When a satellite's solar wing swings open, a sprung pin has to drop behind a step in the hinge knuckle and keep it open. Heights are from the face of the ledge that carries the pin. The ledge is 4.4 mm thick, with a 3.2 mm spring seat 2 mm deep and a 2.02 mm guide bore through the rest. The spring is 2.9 mm outside and 2.4 inside, and gives 0.6 to 1 N.

The knuckle's axis is at 4.5 and its radius is 2.4, so the pin rides at about 2.1 and rises to 2.65 behind the step. A bracket leaves a 4.4 mm wide slot round the pin. The wing's rebound can push the tip sideways with 50 N. To fold the wing again, someone presses the pin down with a thin blade beside the knuckle. It must not fly out while the wing is off. 40 a year.

Sideways load decides the steel. The 50 N act about 4.4 mm above the guide bore, so the 1.97 mm stem bends with 218 N mm and sees about 290 MPa. Soft free-cutting stainless would yield near that, so I turn the pin from 420 and harden it.

The nose is 1.4 mm across and 0.7 long. The step is only 0.55 mm deep, so the flange below the nose stays 0.15 mm clear of the knuckle. That flange, 4 mm across and 1 thick, does three jobs: the spring pushes on it, the blade presses on it, and it lands on the ledge after 0.95 mm of travel, more than the 0.55 needed to let go.

The stem has 0.05 mm of play in its guide and a chamfered end. A groove of 1.5 mm diameter, just 0.1 mm below the ledge when the pin is up, takes a standard E-clip, which keeps the pin in.

The part in build123d (millimetres):

```python
"""Latch pin. Its nose ends at z = 0. To stow the wing, a blade under the knuckle presses its flange down."""

from build123d import *

HALF = 50
RAIL = 8.5
INNER = HALF - RAIL
ROOT_W = 50.4
PIN_D, PIN_HEAD, PIN_GROOVE, PIN_TIP = 1.97, (2.6, 0.8), (1.5, 0.45), 0.8
LATCH_FLOOR = 1.85
LATCH_NOSE = (1.4, 0.7)
LATCH_FLANGE = (4, 1)
ON_BASE = (Align.CENTER, Align.CENTER, Align.MIN)
CUT = Mode.SUBTRACT


def on(z, points):
    return [(x, y, z) for x, y in points]


def disc(d, z0, z1, places=((0, 0),), mode=Mode.ADD):
    with Locations(*on(z0, places)):
        Cylinder(d / 2, z1 - z0, align=ON_BASE, mode=mode)


def turned(profile):
    """Revolves a profile of (diameter, z) about z."""
    with BuildSketch(Plane.XZ) as section:
        Polygon(*[(d / 2, z) for d, z in profile], align=None)
    revolve(section.sketch, Axis.Z)


LATCH_SHOULDER = -LATCH_NOSE[1] - LATCH_FLANGE[1]
LATCH_NECK = INNER - (ROOT_W - LATCH_FLOOR) - 0.1
LATCH_END = LATCH_NECK - PIN_GROOVE[1] - PIN_TIP
LATCH_STEM = [(PIN_D - 0.6, LATCH_END), (PIN_D, LATCH_END + 0.3), (PIN_D, LATCH_SHOULDER), (LATCH_FLANGE[0], LATCH_SHOULDER), (LATCH_FLANGE[0], -LATCH_NOSE[1])]
LATCH_TIP = [(LATCH_NOSE[0], 0), (LATCH_NOSE[0], -LATCH_NOSE[1])]

with BuildPart() as pin:
    turned([(0, LATCH_END), *LATCH_STEM, *LATCH_TIP[::-1], (0, 0)])
    disc(PIN_HEAD[0], LATCH_NECK - PIN_GROOVE[1], LATCH_NECK, mode=CUT)  # groove for an E-clip DIN 6799 1.5
    disc(PIN_GROOVE[0], LATCH_NECK - PIN_GROOVE[1], LATCH_NECK)

result = pin.part
```
